The side brush of a floor robot turns at 115 rpm, and the user pulls it off by hand to clean it. Wanted is the last gear with the shaft that carries the brush. Heights are from the top face of its bush.

- It meshes with an acetal pinion: module 0.7, 12 teeth, 20 degrees, profile shift +0.3, at a centre distance of 14.7 mm and from +0.15 to +5 mm. The ratio is 2.5:1.
- Another gear runs above it from +5 mm.
- The bronze bush has a bore of 7 mm, an outside of 10 mm and a length of 5 mm.
- The brush's socket starts at -8.1 mm. It is hexagonal, 5.56 mm across flats and 8.5 mm deep. Two sprung beads in it, 4.7 mm apart, lie between -9.1 and -10.8 mm.
- Torque: 0.06 Nm in use, 0.3 Nm at stall.
- 400,000 a year.

Gear, journal and brush coupling are moulded as one piece, so no joint has to carry the stall torque. PA6 runs well against both the acetal pinion and the bronze.

The wheel has 30 teeth with a shift of -0.3, which keeps the centre distance at 14.7 mm, and is 4.1 mm wide. A collar 9.5 mm across rests on the bush, and a 6.9 mm journal runs in it.

Below follows a hexagon of 5.5 mm for the brush. A neck, 4.6 mm across flats and 1.7 mm long, takes the two beads, so the brush snaps on and pulls off. The neck is the weakest section: 300 / (0.188 x 4.6³) = 16 MPa in torsion at stall if it were solid, and 18 MPa with the core through it, which PA6 bears. The hexagon's tip is tapered to find the socket.

A recess in the wheel and a 3 mm core down the journal keep the walls there at about 2 mm. The core runs on to 2 mm from the hexagon's tip: if it stopped short of the hexagon, that would be solid and 5.5 mm thick, and would sink or draw voids. With its taper the core is 2.6 mm across at the neck, where it leaves a wall of 1 mm and takes 9% of the stiffness in torsion; at the hexagon's flats the wall is about 1.5 mm. The core pin is slender, 16.6 mm long, so the wheel is gated at three points round it, lest the melt push it aside. The neck needs two slides in the mould.

The model, in CadQuery:

```python
"""Brush gear, its shaft pointing down. The top face of the bush lies at z = CASE_WALL = 1.6.

NECK_Z, BRUSH_HUB_TOP and SIDE_CASE_Z are heights above the ground; SIDE_CASE_Z is that of z = 0.
"""

import math
import cadquery as cq

THIN = 2
PRESSURE_ANGLE, THINNING = 20, 0.09  # teeth are thinned by this share of the module
BRUSH_GEAR = (0.7, 30, -0.3)
CASE_WALL = 1.6
OUTPUT_Z = (2.1, 6.2)
HEX, HEX_NECK, NECK_Z = 5.5, 4.6, (14.8, 16.5)  # hexagon and neck across their flats, and the heights between which the neck lies; the side brush snaps into it
BUSH_BORE, BUSH_D, BUSH_L = 7, 10, 5  # sintered bush, ISO 2795
BRUSH_HUB_TOP = 17.5
SIDE_CASE_Z = 24


def polar(radius, angle):
    return radius * math.cos(math.radians(angle)), radius * math.sin(math.radians(angle))


def facing_down(z):
    return cq.Workplane(cq.Plane(origin=(0, 0, z), xDir=(1, 0, 0), normal=(0, 0, -1)))


def disc(diameter, top, bottom, draft=0):
    """Round prism, true size at the top, narrower toward the bottom by the draft."""
    return facing_down(top).circle(diameter / 2).extrude(top - bottom, taper=draft)


def hexagon(flats, top, bottom, draft=0):
    """Hexagonal prism with a corner on +x, true size at the top, narrower toward the bottom by the draft."""
    corner = flats / 2 / math.cos(math.radians(30))
    return (
        facing_down(top)
        .polyline([polar(corner, 60 * k) for k in range(6)])
        .close()
        .extrude(top - bottom, taper=draft)
    )


def gear(module, teeth, shift, width):
    """Involute teeth, the first on +x."""
    pressure = math.radians(PRESSURE_ANGLE)
    pitch = module * teeth / 2
    base, tip, root = pitch * math.cos(pressure), pitch + module * (1 + shift), pitch - module * (1.25 - shift)
    half = (math.pi / 2 + 2 * shift * math.tan(pressure) - THINNING) / teeth + math.tan(pressure) - pressure
    low, middle, high = [
        (r, math.degrees(half - math.tan(math.acos(base / r)) + math.acos(base / r)))
        for r in (base, (base + tip) / 2, tip)
    ]
    step, foot = 360 / teeth, low[1]
    outline = cq.Workplane("XY").moveTo(*polar(root, -foot))
    for k in range(teeth):
        a = k * step
        if k:
            outline = outline.lineTo(*polar(root, a - foot))
        outline = (
            outline.lineTo(*polar(base, a - foot))
            .threePointArc(polar(middle[0], a - middle[1]), polar(tip, a - high[1]))
            .lineTo(*polar(tip, a + high[1]))
            .threePointArc(polar(middle[0], a + middle[1]), polar(base, a + foot))
            .lineTo(*polar(root, a + foot))
        )
    return outline.close().extrude(width)


hub_top, web, neck = BRUSH_HUB_TOP - SIDE_CASE_Z, OUTPUT_Z[0] + THIN, [z - SIDE_CASE_Z for z in NECK_Z]

result = (
    gear(*BRUSH_GEAR, OUTPUT_Z[1] - OUTPUT_Z[0])
    .translate((0, 0, OUTPUT_Z[0]))
    .union(disc(BUSH_D - 0.5, OUTPUT_Z[0], CASE_WALL))
    .union(disc(BUSH_BORE - 0.1, CASE_WALL, CASE_WALL - BUSH_L))
    .union(disc(BUSH_BORE - 0.1, CASE_WALL - BUSH_L, hub_top, 0.5))
    .union(hexagon(HEX, hub_top, neck[1], 0.5))
    .union(hexagon(HEX_NECK, neck[1], neck[0]))
    .union(hexagon(HEX - 0.06, neck[0], hub_top - 6.5, 0.5))
    .union(hexagon(HEX - 0.13, hub_top - 6.5, hub_top - 8, 20))
    .cut(disc(14.5, OUTPUT_Z[1], web))
    .cut(disc(3, web, hub_top - 8 + THIN, 1))  # through the neck, to 2 mm from the hexagon's tip
)
```
